Two gears of this kind, one at each end of a three-gear train, pass a robot's last axis along its wrist head. The gear sits on a 12 mm shaft against a bearing's inner ring, 17 mm across, whose face is zero. A 4 x 4 x 14 mm key, standing 1.5 mm proud, lies from 1 to 15 mm, and the shaft ends at 17 mm. The bearing's housing, 36 mm across, is flush with zero and stands still. The idler between the gears has 28 teeth of module 1.5 and 20° pressure angle, spans 2 to 16 mm and lies 42 mm away; the train must not change the speed. Peak torque is 9.5 N m at up to 3,640 rpm, in grease. That makes 600 a year.

Equal speed at 42 mm centres means 28 teeth again, 45 mm across the tips. The teeth are 14 mm wide, in line with the idler's.

An 18 mm hub, 2 mm long, touches the bearing's inner ring and holds the toothed disc off the still housing. The far face is flat, which leaves a clear way for the hob.

The tooth load is 9.5/0.021 = 450 N, about 60 MPa at the root. Strength is therefore easy. Wear at 3,640 rpm decides, so I choose 16MnCr5, hobbed and case hardened.

The bore is ground to 11.98 mm for a press fit, so no screw or circlip is needed on the end of the shaft. A 4 mm keyway, broached right through, backs the press fit and leaves 11 mm of metal below the teeth.

The model, in build123d:

```python
"""Head gear."""

from math import acos, cos, degrees, pi, radians, sin, tan
from typing import NamedTuple
from build123d import *

class Holes(NamedTuple):
    """Like holes in one face. kind: drill, tap, ream, spot (flat bottom) or sink (90 degrees)."""
    way: str
    level: float
    at: list
    d: float
    depth: float
    kind: str = "drill"
    through: bool = False


class Bore(NamedTuple):
    """Round milled seats. cored: the opening that is there before; lead: the chamfer at the mouth."""
    way: str
    level: float
    at: list
    d: float
    depth: float
    cored: float = 0
    lead: float = 0


class Facing(NamedTuple):
    """A milled face about a centre. size: a diameter, or length and width; inner: the opening in a round one."""
    way: str
    level: float
    at: tuple
    size: object
    inner: float = 0
    cutter: float = 63
    stock: float = 3


class Turned(NamedTuple):
    """A round piece along z: its outside and its bore as (radius, z), and the chamfer on its edges."""
    outside: list
    inside: list = None
    edge: float = 0.5


class Key(NamedTuple):
    """A parallel key on the +x side of a shaft; sunk: the depth of its seat."""
    shaft: float
    width: float
    height: float
    sunk: float
    length: float


class Spur(NamedTuple):
    blank: Turned
    module: float
    teeth: int
    face: tuple
    key: Key = None
    keyway: tuple = None


def polar(radius, angle, centre=(0, 0)):
    return centre[0] + radius * cos(radians(angle)), centre[1] + radius * sin(radians(angle))


def oblong(u0, u1, v0, v1, radius=0):
    return [(u0, v0, radius), (u1, v0, radius), (u1, v1, radius), (u0, v1, radius)]


def steps(start, *lands):
    """(radius, z) along a stepped shaft or bore: from start, each land is (diameter, z where it ends)."""
    starts = [start] + [z for _, z in lands]
    return [p for z0, (d, z1) in zip(starts, lands) for p in ((d / 2, z0), (d / 2, z1))]


TIGHT = 0.02
WAYS = {"+X": (1, 0, 0), "-X": (-1, 0, 0), "+Y": (0, 1, 0), "-Y": (0, -1, 0), "+Z": (0, 0, 1), "-Z": (0, 0, -1)}
PITCH = {3: 0.5, 4: 0.7, 5: 0.8, 6: 1, 8: 1.25, 10: 1.5, 12: 1.75, 16: 2, 20: 2.5}
KEY_12 = Key(12, 4, 4, 2.5, 14)
HEAD_GEAR = Spur(Turned(steps(0, (18, 2), (45, 16)), steps(0, (12 - TIGHT, 16))), 1.5, 28, (2, 16), KEY_12, (0, 16))
BACKLASH = 0.1


def point(way, level, at=(0, 0)):
    coordinates = list(at[:2])
    coordinates.insert("XYZ".index(way[1]), level)
    return Vector(*coordinates)


def spot(way, level, at=(0, 0)):
    """A frame on a face, its z out of that face."""
    return Location(Plane(point(way, level, at), WAYS["+Y" if way[1] == "X" else "+X"], WAYS[way]))


def seen_from(frame, place):
    return (frame.inverse() * Pos(place)).position


def contour(corners):
    """The closed wire through corners (x, y) or (x, y, radius)."""
    spots, turns, edges = [Vector(*c[:2]) for c in corners], [], []
    for k, here in enumerate(spots):
        radius = corners[k][2] if len(corners[k]) > 2 else 0
        back, on = (spots[k - 1] - here).normalized(), (spots[(k + 1) % len(spots)] - here).normalized()
        half = radians(back.get_angle(on)) / 2
        turns.append([here + back * (radius / tan(half)), here + (back + on).normalized() * (radius / sin(half) - radius), here + on * (radius / tan(half))] if radius else [here])
    for turn, following in zip(turns, turns[1:] + turns[:1]):
        if len(turn) == 3:
            edges.append(Edge.make_three_point_arc(*turn))
        if (following[0] - turn[-1]).length > 1e-6:
            edges.append(Edge.make_line(turn[-1], following[0]))
    return Wire(edges)


def anticlockwise(corners):
    area = sum(a[0] * b[1] - a[1] * b[0] for a, b in zip(corners, corners[1:] + corners[:1]))
    return corners if area > 0 else corners[::-1]


def sketch_of(corners):
    return Face(contour(anticlockwise(corners)))


def block(way, start, end, corners, draft=0, edge=0, heel=0):
    """An outline drawn out along a way, with draft; edge and heel round its far and its near rim."""
    frame = spot(way, start)
    flat = [(*tuple(seen_from(frame, point(way, start, c)))[:2], *c[2:]) for c in corners]
    with BuildPart() as part:
        extrude(sketch_of(flat), abs(end - start), taper=draft)
        for radius, which in ((edge, -1), (heel, 0)):
            if radius:
                fillet(part.faces().sort_by(Axis.Z)[which].edges(), radius)
    return frame * part.part


def round_body(way, centre, outline, closed=False):
    """An outline of (radius, level) turned about an axis."""
    corners = outline if closed else [(0, outline[0][1]), *outline, (0, outline[-1][1])]
    with BuildPart() as part:
        revolve(Plane.XZ * sketch_of(corners), Axis.Z)
    return spot("+" + way[1], 0, centre) * part.part


def about(centre, length, width, radius):
    return oblong(centre[0] - length / 2, centre[0] + length / 2, centre[1] - width / 2, centre[1] + width / 2, radius)


def lathe_outline(piece):
    """The half section of a round piece, anticlockwise, each outer corner chamfered."""
    inside = piece.inside or [(0, piece.outside[0][1])]
    if inside[-1][1] < piece.outside[-1][1]:
        inside = inside + [(0, inside[-1][1])] * bool(inside[-1][0]) + [(0, piece.outside[-1][1])]
    corners, outline = [Vector(*p) for p in piece.outside + inside[::-1]], []
    for before, here, after in zip(corners[-1:] + corners, corners, corners[1:] + corners[:1]):
        back, on = before - here, after - here
        if here.X and on.cross(back).Z > 0 and back.get_angle(on) < 100:
            size = min(piece.edge, 0.4 * back.length, 0.4 * on.length)
            outline += [here + back.normalized() * size, here + on.normalized() * size]
        else:
            outline.append(here)
    return [(p.X, p.Y) for p in outline]


def half_section(piece):
    return Plane.XZ * sketch_of(lathe_outline(piece))


def drilled(holes):
    """Diameter and depth of the drill that goes ahead of a tap or a reamer."""
    if holes.kind == "tap":
        return round(holes.d - PITCH[holes.d] + 0.01, 1), holes.depth + 3 * PITCH[holes.d]
    return round(holes.d) - 0.2, holes.depth + 0.6


def cutter(feature):
    """What one machined feature takes away, about its own frame."""
    if isinstance(feature, Facing):
        if isinstance(feature.size, tuple):
            return block("+Z", 0, feature.stock + 1, about((0, 0), *feature.size, feature.cutter / 2))
        return round_body("+Z", (0, 0), oblong(feature.inner / 2, feature.size / 2, 0, feature.stock + 1), closed=True)
    radius, depth = feature.d / 2, feature.depth
    outline = [(radius, -depth), (radius, 1)]
    if isinstance(feature, Bore):
        if feature.lead:
            outline = [(radius, -depth), (radius, -feature.lead), (radius + feature.lead, 0), (radius + feature.lead, 1)]
    elif feature.kind == "sink":
        outline = [(1, 1 - radius), (radius, 0), (radius, 1)]
    elif feature.through:
        outline = [(radius, -depth - 1), (radius, 1)]
    elif feature.kind in ("tap", "ream"):
        drill, deep = drilled(feature)
        outline = [(0.1, -deep - 0.3 * drill), (drill / 2, -deep), (drill / 2, -depth), *outline]
    elif feature.kind == "drill":
        outline = [(0.1, -depth - 0.3 * feature.d), *outline]
    return round_body("+Z", (0, 0), outline)


def spots(feature):
    return [spot(feature.way, feature.level, at) for at in ([feature.at] if isinstance(feature, Facing) else feature.at)]


def machine(*features):
    """Cuts faces, seats and holes in the part that is being built."""
    for large in (True, False):
        tools = [frame * tool for feature in features if isinstance(feature, Holes) != large for tool in [cutter(feature)] for frame in spots(feature)]
        if tools:
            add(tools, mode=Mode.SUBTRACT)


def keyway_top(key):
    return key.shaft / 2 - key.sunk + key.height + 0.3


def keyway(key, start, end):
    return block("+Z", start, end, oblong(0, keyway_top(key), -key.width / 2, key.width / 2))


def half_tooth(module, teeth, radius):
    """Half the angle that a 20 degree involute tooth spans at a radius, in radians."""
    pressure, pitch = radians(20), module * teeth / 2
    roll = acos(min(1, pitch * cos(pressure) / radius))
    return pi / (2 * teeth) - BACKLASH / (2 * pitch) + tan(pressure) - pressure - tan(roll) + roll


def toothed(module, teeth):
    """The outline of a spur gear, a tooth on +x."""
    pitch = module * teeth / 2
    root, tip = pitch - 1.25 * module, pitch + module
    radii, edges = [root + (tip - root) * k / 6 for k in range(7)], []
    flanks = [[polar(r, 360 * k / teeth + side * degrees(half_tooth(module, teeth, r))) for r in radii[::-side]] for k in range(teeth) for side in (-1, 1)]
    for flank, following in zip(flanks, flanks[1:] + flanks[:1]):
        edges += [Edge.make_spline([Vector(p) for p in flank]), Edge.make_line(flank[-1], following[0])]
    return Wire(edges)


def spur_gear(gear, *features):
    web, (start, end) = gear.module * (gear.teeth / 2 - 1.5), gear.face
    with BuildPart() as part:
        revolve(half_section(gear.blank), Axis.Z)
        revolve(Plane.XZ * sketch_of(oblong(web, 2 * web, start, end)), Axis.Z, mode=Mode.SUBTRACT)
        if gear.key:
            add(keyway(gear.key, *gear.keyway), mode=Mode.SUBTRACT)
        extrude(Pos(0, 0, start) * Face(toothed(gear.module, gear.teeth), [Wire.make_circle(web)]), end - start, dir=(0, 0, 1))
        machine(*features)
    return part.part


result = spur_gear(HEAD_GEAR)
```
